- Removable cover that closes the electrics bay of a mower from behind and below. With it off, a mechanic should reach all units with a straight driver.
- Datum: x from the mower's middle, y rearward, z from the ground.
- Shell sides: inner faces at x ±303.5. Their lower edges slope from (y 446, z 303) to (275, 195).
- Upper neighbour: a lip with its inner face at y 444.5, down to z 404. It has 5.5 mm holes at z 413, x 0 and ±230, with screws from behind.
- Bulkhead: rear face at y 302, with M5 threads at z 198, x 0 and ±230.
- Load: its own weight and splashed stones.
- Rain, hosing and mud from the tracks.
- Needed: 300 a year, one per mower.

To open the whole bay at once, back and floor are a single cover. It is 606 mm wide, which leaves 0.5 mm to each shell side, so it comes out without scraping the paint.

A 1.5 mm DC01 sheet, laser-cut and bent twice, is enough for a cover of about 2.2 kg. The upright back tucks inside the upper lip, so water runs down over the joint. The floor follows the slope of the shell's sides, about 32°, and doesn't hold water. At its front a 24 mm flange turns down flat against the bulkhead.

Six M5 screws hold it, all driven from behind. The lower three pass through 5.5 mm holes into the bulkhead. The upper three need threads on the inside of the cover, where nobody can hold a nut, so the back has 6.4 mm holes for clinch nuts.

The part in OpenSCAD (millimetres):

```openscad
// Rear floor. Service cover behind and under the electrics: with it off, a straight driver reaches every unit's screws and studs.

$fn = 96;

CLEAR_5 = 5.5;  // ISO 273 clearance hole, M5
CLINCH_5 = 6.4;  // shank of M5 self-clinching nuts
SHELL_X = 305;
SKIN = 1.5;
SHELL_IN = SHELL_X - SKIN;
SILL_Z = 195;
TAIL = [[420, 450], [446, 428], [446, 303]];
TAIL_FOOT_Y = 275;
FLOOR_LAP = 24;
FLOOR_SCREWS_X = [-230, 0, 230];
BULKHEAD_Y = 302;

FLOOR_Z = SILL_Z + (BULKHEAD_Y + SKIN - TAIL_FOOT_Y) * (TAIL[2][1] - SILL_Z) / (TAIL[2][0] - TAIL_FOOT_Y);
FLOOR_TOP_Z = TAIL[1][1] - FLOOR_LAP + 9;
FLOOR_LOW_Z = FLOOR_Z - FLOOR_LAP + 9;

back = TAIL[2][0] - SKIN;
front = BULKHEAD_Y + SKIN;
top = FLOOR_TOP_Z + 10;
bottom = FLOOR_Z - FLOOR_LAP;
margin = 40;
eps = 0.1;

// Space inside the sheet's outer side, in (y, z), with bends of inner radius r.
// It runs past the sheet's ends by margin.
module inside(t, r) {
    offset(r = -r) offset(r = 2 * r + t) offset(delta = -r - t)
        polygon([
            [back, top + margin],
            [back, TAIL[2][1]],
            [front, FLOOR_Z],
            [front, bottom - margin],
            [front - 2 * margin, bottom - margin],
            [front - 2 * margin, top + margin]
        ]);
}

// Bent sheet section, cut to length at both flanges.
module section(t, r) {
    intersection() {
        difference() {
            inside(t, r);
            offset(delta = -t) inside(t, r);
        }
        translate([front - margin, bottom])
            square([back - front + 2 * margin, top - bottom]);
    }
}

// Holes through a flange whose inner side is at y.
module screw_holes(d, y, z) {
    for (x = FLOOR_SCREWS_X)
        translate([x, y - eps, z])
            rotate([-90, 0, 0])
                cylinder(d = d, h = SKIN + 2 * eps);
}

difference() {
    rotate([90, 0, 90])
        linear_extrude(height = 2 * (SHELL_IN - 0.5), center = true)
            section(SKIN, SKIN);
    screw_holes(CLINCH_5, back - SKIN, FLOOR_TOP_Z);
    screw_holes(CLEAR_5, BULKHEAD_Y, FLOOR_LOW_Z);
}
```
